After a servo motor's stator is wound, each slot has to be shut toward the rotor, and its two coils, which may differ by 310 V, kept apart at up to 130 °C. Radii are from the motor's axis: the slot's mouth is 2.2 mm wide and ends at 19 mm, where the backs of the tooth tips slope away at 63 degrees to the slot's middle line under film whose face lies 0.3 mm off the iron; the coils start at 21 mm with a free lane of 1.5 mm between them, and the lined slot ends at 29.7 mm. The stack is 35.5 mm long, its film stands out 2.6 mm at each end, and 240,000 slots are closed a year, from the end of the stack.

Two jobs, closing the mouth and parting the coils, fit in one T-shaped section. Its foot is 2.9 mm wide, so it can't fall through the 2.2 mm mouth. The foot's edges follow the slope of the tooth tips with 0.03 mm of play to the film. It ends at radius 20.3, before the coils begin.

The fin is 0.8 mm thick in a lane of 1.5 mm, so it slides past the wire with 0.35 mm on each side. It reaches to 0.03 mm from the film at the slot's end.

The section is constant, so the wedge is sawn from an extruded profile and needs no mould of its own. At 44 mm it stands 1.65 mm past the film at both ends. PBT with 30% glass is stiff enough to push in at this thickness, insulates, and is flame-retardant if ordered in a V0 grade; the plain grade burns.

The part in FreeCAD (millimetres):

```python
"""Slot wedge."""

import math
import FreeCAD as App
import Part
from FreeCAD import Vector


def polar(r, angle):
    return r * math.cos(math.radians(angle)), r * math.sin(math.radians(angle))


def lean(height, angle):
    return height * math.tan(math.radians(angle))


SLOTS = 12
HALF_PITCH = 180 / SLOTS
TOOTH_W = 4.5
SLOT_MOUTH = 2.2
SLOT_NECK = 19
SLOT_START = 20
SLOT_END = 30
LINER_T = 0.25
LINER_PLAY = 0.05
LINED = LINER_PLAY + LINER_T
WEDGE_L, WEDGE_W, WEDGE_BACK, WEDGE_FIN, WEDGE_PLAY = 44, 2.9, 20.3, 0.8, 0.03


def slot_side(along, inset=0):
    """Half the width of a slot, so far along its middle line and inset from the iron."""
    return lean(along, HALF_PITCH) - (TOOTH_W / 2 + inset) / math.cos(math.radians(HALF_PITCH))


def shoe_angle():
    """Of the back of a tooth tip, from the slot's middle line."""
    return math.degrees(math.atan2(slot_side(SLOT_START) - SLOT_MOUTH / 2, SLOT_START - SLOT_NECK))


def wedge_section():
    """A T: its foot lies on the liner's lips and shuts the slot's mouth, and its fin parts the two phases."""
    shoe = shoe_angle()
    toe = Vector(SLOT_NECK, SLOT_MOUTH / 2, 0) + Vector(*polar(LINED + WEDGE_PLAY, shoe - 90), 0)
    heel = toe.x + lean(WEDGE_W / 2 - toe.y, 90 - shoe)
    half = [(toe.x, toe.y), (heel, WEDGE_W / 2), (WEDGE_BACK, WEDGE_W / 2), (WEDGE_BACK + 0.4, WEDGE_FIN / 2), (SLOT_END - LINED - WEDGE_PLAY, WEDGE_FIN / 2)]
    return [(x, -y) for x, y in half] + half[::-1]


points = [Vector(x, y, 0) for x, y in wedge_section()]
section = Part.Face(Part.makePolygon(points + points[:1]))
wedge = section.extrude(Vector(0, 0, WEDGE_L))

result = wedge
Part.show(result)
```
